The wrist of a palletizing robot swings on two ball bearings, one in each of its two ears. Each bearing needs a closure on the outside that also keeps it from moving outward. One design must fit both sides.

Take the ear's outer face, 58 mm across, as datum. Its bore is 35 mm, with four M4 threads on a 44 mm circle. The bearing's outer ring (35 mm outside) ends 5 mm below that face, and a shim ring, 30 x 35 mm and nominally 0.5 mm thick, lies on it to set the end play. The inner ring turns against the ear. So does the shaft's end hardware, up to 22 mm across, which rises 3.4 mm above the face on the worse side.

When the waist accelerates, the wrist pushes sideways with up to 400 N. Splashes and dust reach this place. We need 600 a year.

The closure must press on the outer ring through the shim and touch nothing that turns. That makes it a round cap with a hollow spigot, turned from 6061-T6 bar. It needs no paint, and at the arm's far end aluminium saves weight.

The spigot is 34.9 mm across and 4.5 mm long, which with the 0.5 mm shim fills the 5 mm down to the ring. A 30 mm recess, 9 mm deep, leaves a rim that bears only on the shim. On about 200 mm² inside its chamfer the 400 N give 2 MPa. The recess reaches 4.5 mm above the ear's face, 1.1 mm clear of the shaft's hardware.

Outside, the cap is 54 mm across, inside the ear's edge, and 9 mm thick. Four 4.5 mm holes take the screws. A shallow dimple in the outer face, 18 mm wide and 2 mm deep, leaves 2.5 mm of floor. There is no opening, so water can't get in at the middle.

The part in OpenSCAD (millimetres):

```openscad
// Wrist cap.

$fn = 96;

eps = 0.01;

CLEAR_M4 = 4.5;  // ISO 273, medium

LEAD_IN = 0.5;
PIVOT_D = 17;
EAR_FACE = 53;
PIVOT_BEARING = [PIVOT_D, 35, 10];  // 6003
PIVOT_SHOULDER = 38;
PIVOT_END = PIVOT_SHOULDER + PIVOT_BEARING[2];  // the shaft clamps inner rings, spacers and barrel into one stack, which ends here
CAP_D = 54;
CAP_T = 9;
CAP_PCD = 44;
CAP_DIMPLE = [18, 2];  // diameter, depth
SHIM_T = 0.5;  // under each cap; chosen on fitting, so that the caps seat on the ears and leave the bearings 0.02 of end play
CAP_SPIGOT = EAR_FACE - SHIM_T - PIVOT_END;

CAP_RELIEF = [30, 9];  // clears the inner ring, and the shaft's head or its washer and screw

spigot = PIVOT_BEARING[1] / 2 - 0.05;

module ring_of(pcd, count, start = 0) {
    for (k = [0 : count - 1])
        rotate([0, 0, start + 360 * k / count])
            translate([pcd / 2, 0, 0])
                children();
}

module blank() {
    rotate_extrude()
        polygon([
            [0, -CAP_SPIGOT],
            [spigot - LEAD_IN, -CAP_SPIGOT],
            [spigot, LEAD_IN - CAP_SPIGOT],
            [spigot, 0],
            [CAP_D / 2, 0],
            [CAP_D / 2, CAP_T - 1],
            [CAP_D / 2 - 1, CAP_T],
            [0, CAP_T]
        ]);
}

module cap() {
    difference() {
        blank();

        ring_of(CAP_PCD, 4, 45)
            translate([0, 0, -eps])
                cylinder(d = CLEAR_M4, h = CAP_T + 2 * eps);

        translate([0, 0, CAP_T - CAP_DIMPLE[1]])
            cylinder(d = CAP_DIMPLE[0], h = CAP_DIMPLE[1] + eps);

        translate([0, 0, -CAP_SPIGOT - eps])
            cylinder(d = CAP_RELIEF[0], h = CAP_RELIEF[1] + eps);
    }
}

cap();
```
